Three of these hold two 1.6 mm circuit boards exactly 30 mm apart in a small robot, 30,000 a year. An M2 × 6 screw comes through a 2.2 mm hole in each board, on the part's axis. At the tightest of the three places a connector housing stands 1.8 mm from that axis. In the worst case a hand pushes the upper board sideways and puts 11 N on one end, while both boards keep the ends from tilting. The screws are tightened by hand, indoors, with a driver and no spanner.

The connector limits the radius to less than 1.8 mm, so the part is 3.2 mm across and keeps 0.2 mm clear. That leaves a thin wall round an M2 thread, which calls for metal. Free-cutting brass C360 drills and taps cleanly.

With both ends held, the moment is 11 × 30 / 2 = 165 N mm. The weakest ring is at the chamfered mouth of the thread, 2.96 mm outside and 2.3 mm inside, with a section modulus of 1.62 mm³. The stress is 102 MPa, which drawn C360 takes.

It is sawn from reeded bar, then faced, drilled and tapped at each end. The 18 reeds, 0.12 mm deep, let fingers hold it while the screw turns. The screw enters 6 − 1.6 = 4.4 mm; the thread is 5.5 mm deep, so the screw clamps the board before it runs out of thread.

The model, in FreeCAD:

```python
"""Pillar."""

import math
import FreeCAD as App
import Part
from FreeCAD import Vector

PILLAR_L, PILLAR_D, REEDS, REED_DEEP = 30, 3.2, 18, 0.12
PILLAR_THREAD_L, PILLAR_DRILL, PILLAR_DRILL_L, PILLAR_CHAMFER = 5.5, 1.6, 7, 0.15
SCREW_D = 2


def reeded_section():
    """The drawn bar that the pillars are cut from: a flat crest and a V groove for each reed."""
    step = 2 * math.pi / REEDS
    corners = [(PILLAR_D / 2 - deep, (k + share) * step) for k in range(REEDS) for deep, share in ((0, -0.2), (0, 0.2), (REED_DEEP, 0.5))]
    points = [Vector(r * math.cos(a), r * math.sin(a), 0) for r, a in corners]
    return Part.Face(Part.makePolygon(points + points[:1]))


cone = PILLAR_DRILL / 2 / math.tan(math.radians(59))
pillar = reeded_section().extrude(Vector(0, 0, PILLAR_L))

# M2 in each end
profile = [Vector(x, 0, z) for x, z in (
    (0, 0), (SCREW_D / 2 + PILLAR_CHAMFER, 0), (SCREW_D / 2, PILLAR_CHAMFER), (SCREW_D / 2, PILLAR_THREAD_L), (PILLAR_DRILL / 2, PILLAR_THREAD_L),
    (PILLAR_DRILL / 2, PILLAR_DRILL_L), (0, PILLAR_DRILL_L + cone))]
hole = Part.Face(Part.makePolygon(profile + profile[:1])).revolve(Vector(0, 0, 0), Vector(0, 0, 1), 360)
pillar = pillar.cut(hole)
pillar = pillar.cut(hole.mirror(Vector(0, 0, PILLAR_L / 2), Vector(0, 0, 1)))

result = pillar
Part.show(result)
```
